On a panel saw's outrigger, the crosscut fence swings about a pivot and is clamped to a bar that runs parallel to the feed. Design that bar. Its axis is 762 mm from the pivot; distances along it count from the point opposite the pivot.

- The fence swings from square (0 mm) to 45 degrees (762 mm), and the bar must end the swing at both.
- A 10 mm pin couples the fence to a slider that the bar guides under its top. An M10 clamping knob follows 95 mm behind the pin. The slider is 50 mm wide and 12 mm thick.
- The angle is read in degrees at the fence's face, 38 mm from its centre line.
- The bar lies on two tubes 40 mm below table height, at -124 and 556 mm. M6 screws hold it, 17 mm outside its axis.
- An M5 screw goes up through its bottom wall to a nut inside, on the axis at 1,088 mm.
- Boards rest on its top, with up to 500 N anywhere.
- 300 a year, for dusty shops.

A hollow bar can hold the slider, carry the board and show the scale. I use 6063 tube of 60 x 40 x 3 mm: it fills the 40 mm up to table height, and its inside of 54 x 34 mm takes the slider.

Pin and knob share one slot in the top wall, 10.2 mm wide. Its end centres are 762 + 95 = 857 mm apart. At square the knob's stud is at one end, at 45 degrees the pin is at the other, so the slot itself limits the swing.

The screw heads sit on the bottom wall, under the slider, and go in through 11 mm holes in the top.

The bar is 1,290 mm long and reaches 582 mm past the second tube. With 500 N on its end, the section weakened by slot and holes sees 500 x 582 / 5,000 mm³ = 58 MPa, which 6063-T6 carries.

Slot and degree marks are cut in one set-up, so they agree. The bar is anodised.

The marks lie on the pivot's side of the slot, where the top has no holes. Along the bar's outer edge, the 33 degree mark would run into the access hole over the second tube, which would take 5.5 of its 8 mm. They start 9 mm from the axis and run toward the pivot, each at 753 tan a + 38 / cos a mm for its angle a.

CAD program (build123d, mm):

```python
"""Mitre bar.

z runs along the bar from its end, 152 mm before the point opposite the pivot. The top faces +y, and the pivot lies toward +x.
"""

from functools import cache
from math import cos, radians, tan
from build123d import *

def both(half, middle=0):
    return middle - half, middle + half


TICK_DEPTH = 0.3
ARM_X = -1112
RIGGER_W = 730
RIGGER_IN = -440
SIDE_TUBE_W = 50
TUBE_H = 40
RIGGER_SIDES = both((RIGGER_W - SIDE_TUBE_W) / 2, ARM_X)
MITRE_BAR_Y, MITRE_BAR_X, MITRE_BAR_L = -1222, -1480, 1290
MITRE_SCREW_Y, MITRE_KNOB_U = MITRE_BAR_Y - 17, 95
FENCE_X = -1328
FENCE_W = 76
FENCE_PIVOT_Y, MITRE = RIGGER_IN - TUBE_H / 2, 45
RIGHT = (1, 0, 0)
BACK = (0, 1, 0)
CUT = Mode.SUBTRACT
STANDING = (Align.CENTER, Align.CENTER, Align.MIN)


def on(way, x=0, y=0, z=0):
    """A place whose z axis points that way; if that is level, its y axis points up."""
    return Plane((x, y, z), x_dir=RIGHT if way[2] else (-way[1], way[0], 0), z_dir=way).location


def boss(points, way, d, length, mode=Mode.ADD):
    with Locations(*[on(way, *p) for p in points]):
        Cylinder(d / 2, length, align=STANDING, mode=mode)


def drill(points, way, d, depth):
    boss(points, way, d, depth, CUT)


def box_tube(w, h, wall, length, r=None):
    """Feature: rectangular tube along z."""
    r = r or 2 * wall
    with BuildSketch() as section:
        RectangleRounded(w, h, r)
        RectangleRounded(w - 2 * wall, h - 2 * wall, r - wall, mode=CUT)
    extrude(section.sketch, length)


def engrave(rows):
    """Feature: vee ticks along x in a face that looks toward +y."""
    sizes = {(x, y, z + k * pitch): size for (x, y, z), size, pitch, count in rows for k in range(count)}
    for size in set(sizes.values()):
        with Locations(*[Pos(x + size / 2, y - TICK_DEPTH / 2, z) * Rot(180, 0, 0) for (x, y, z), s in sizes.items() if s == size]):
            Wedge(size, TICK_DEPTH, 2 * TICK_DEPTH, TICK_DEPTH, TICK_DEPTH, size - TICK_DEPTH, TICK_DEPTH, mode=CUT)


@cache
def make_mitre_bar():
    with BuildPart() as p:
        box_tube(60, TUBE_H, 3, MITRE_BAR_L, 4)
        with BuildSketch(Plane.XZ):  # the slot ends at square and at 45 degrees
            with Locations((0, FENCE_X - MITRE_BAR_X + (MITRE_RUN - MITRE_KNOB_U) / 2)):
                SlotCenterToCenter(MITRE_RUN + MITRE_KNOB_U, 10.2, rotation=90)
        extrude(amount=-TUBE_H, mode=CUT)
        drill([(0, -TUBE_H / 2, MITRE_BAR_L - 50)], BACK, 5.5, 3)
        drill([(MITRE_SCREW_Y - MITRE_BAR_Y, -TUBE_H / 2, x - MITRE_BAR_X) for x in RIGGER_SIDES], BACK, 6.6, 3)
        drill([(MITRE_SCREW_Y - MITRE_BAR_Y, 0, x - MITRE_BAR_X) for x in RIGGER_SIDES], BACK, 11, TUBE_H)
        engrave(MITRE_TICKS)
    return p.part


MITRE_RUN = FENCE_PIVOT_Y - MITRE_BAR_Y
MITRE_TICKS = [((9, TUBE_H / 2, FENCE_X - MITRE_BAR_X + (MITRE_RUN - 9) * tan(radians(a)) + FENCE_W / 2 / cos(radians(a))), 8 if a % 5 else 16, 0, 1)
               for a in range(MITRE + 1)]  # a degree each, read at the fence's face; on the pivot's side they miss the access holes

result = make_mitre_bar()
```
